We need the front wall of a driverless warehouse vehicle's hull, 60 a year. Datum: the floor under the drive axle, y rearward.

- Side walls end at y = -380, outer faces at x = ±210, from z = 30 to 267. Floor plate (z = 70 to 75) and top frame (z = 262 to 267) will be cut to fit inside your wall.
- A bumper, 48 high, sits on it at z = 86. Its back is curved to R620 about y = 118. Four M4 screws at ±5° and ±14°; its lead needs a 9 mm hole at 11°.
- A lower contact edge fills z = 30 to 60 ahead of y = -429 and is wider than the hull.
- An obstacle sensor at z = 160 has its face at y = -496, with two 22 mm lenses 30 apart that look 48° to each side. Its filter pane takes M3 screws at ±4.35°.

The bumper can push with 430 N. Dry indoor use.

The bumper's back sets the shape: a bow of R620, so the rail lies flat on it at all four screws. Corners of R50 lead into the side walls. One strip of 1.52 mm DC01, laser-cut with all its holes and then rolled, gives this without a press tool. It is welded to the floor plate, top frame and side walls, which stiffen it against the bumper's push.

Ahead of y = -425 the wall stops at z = 62, 2 mm above the lower contact edge. From there its edge slopes down at 45° to z = 30, so the ends of the contact edge have room.

The window is 82 x 50 mm. The outer rim of a lens lies 26 mm from the middle, and over the 6 mm to the outer face a 48° beam spreads by 7 mm more. That makes 33 mm, within the 41 mm half width. About 4 mm of sheet remains between the window and each pane screw's hole.

The part in CadQuery (millimetres):

```python
"""Nose skin."""

import math
import cadquery as cq

SKIN = 1.52
CLEAR = {3: 3.4, 4: 4.5, 6: 6.6, 8: 9}  # clearance holes, ISO 273
BODY_W = 420
NOSE_Y = -502
SKIRT_Z = 30
TOP_Z = 267
NOSE_R = 620
NOSE_ARC = 16  # half the angle of the bow
NOSE_CENTRE = NOSE_Y + NOSE_R
CORNER_R = 50
NOSE_SEAM = -380
WINDOW_W, WINDOW_H, WINDOW_Z = 82, 50, 160
PANE_SCREW_ANGLE = 4.35
BUMPER_Z = 86
BUMPER_H = 48
BUMPER_SCREW_ANGLES = (-14, -5, 5, 14)
STRIP_LEAD_ANGLE = 11
STRIP_HOLE = 9
BROW_Z, BROW_Y = BUMPER_Z - BUMPER_H / 2, -425  # ahead of this the skirt ends at the bumper's lower edge


def sin(degrees):
    return math.sin(math.radians(degrees))


def cos(degrees):
    return math.cos(math.radians(degrees))


def on_nose(angle, radius, z):
    """A place on the bow, its z axis pointing outward."""
    return cq.Plane(
        origin=(radius * sin(angle), NOSE_CENTRE - radius * cos(angle), z),
        xDir=(cos(angle), sin(angle), 0),
        normal=(sin(angle), -cos(angle), 0),
    )


def plan(inset, rear):
    """The hull's outline, drawn in by inset, from the bow back to y = rear."""
    half, corner_x = BODY_W / 2 - inset, BODY_W / 2 - CORNER_R
    flat = (corner_x - (NOSE_R - CORNER_R) * sin(NOSE_ARC)) / cos(NOSE_ARC)
    bow_x = (NOSE_R - inset) * sin(NOSE_ARC)
    bow_y = NOSE_CENTRE - (NOSE_R - inset) * cos(NOSE_ARC)
    x, y = bow_x + flat * cos(NOSE_ARC), bow_y + flat * sin(NOSE_ARC)
    r = CORNER_R - inset
    side_y = y + r * cos(NOSE_ARC)
    middle = (NOSE_ARC + 90) / 2
    mid_x, mid_y = corner_x + r * sin(middle), side_y - r * cos(middle)
    return (
        cq.Workplane("XY", origin=(0, 0, SKIRT_Z))
        .moveTo(-half, rear)
        .lineTo(-half, side_y)
        .threePointArc((-mid_x, mid_y), (-x, y))
        .lineTo(-bow_x, bow_y)
        .threePointArc((0, NOSE_Y + inset), (bow_x, bow_y))
        .lineTo(x, y)
        .threePointArc((mid_x, mid_y), (half, side_y))
        .lineTo(half, rear)
        .close()
    )


height = TOP_Z - SKIRT_Z
skin = plan(0, NOSE_SEAM).extrude(height).cut(plan(SKIN, NOSE_SEAM + 10).extrude(height))

# open for the toe edge
toe = (
    cq.Workplane("YZ")
    .polyline([
        (NOSE_Y - 10, SKIRT_Z),
        (BROW_Y + BROW_Z - SKIRT_Z, SKIRT_Z),
        (BROW_Y, BROW_Z),
        (NOSE_Y - 10, BROW_Z),
    ])
    .close()
    .extrude(BODY_W, both=True)
)
skin = skin.cut(toe)

window = cq.Workplane(on_nose(0, NOSE_R, WINDOW_Z)).box(WINDOW_W, WINDOW_H, 20).edges("|Y").fillet(2)
skin = skin.cut(window)

for angles, z, d in (
    ((-PANE_SCREW_ANGLE, PANE_SCREW_ANGLE), WINDOW_Z, CLEAR[3]),
    (BUMPER_SCREW_ANGLES, BUMPER_Z, CLEAR[4]),
    ((STRIP_LEAD_ANGLE,), BUMPER_Z, STRIP_HOLE),
):
    for a in angles:
        skin = skin.cut(cq.Workplane(on_nose(a, NOSE_R, z)).circle(d / 2).extrude(5, both=True))

result = skin
```
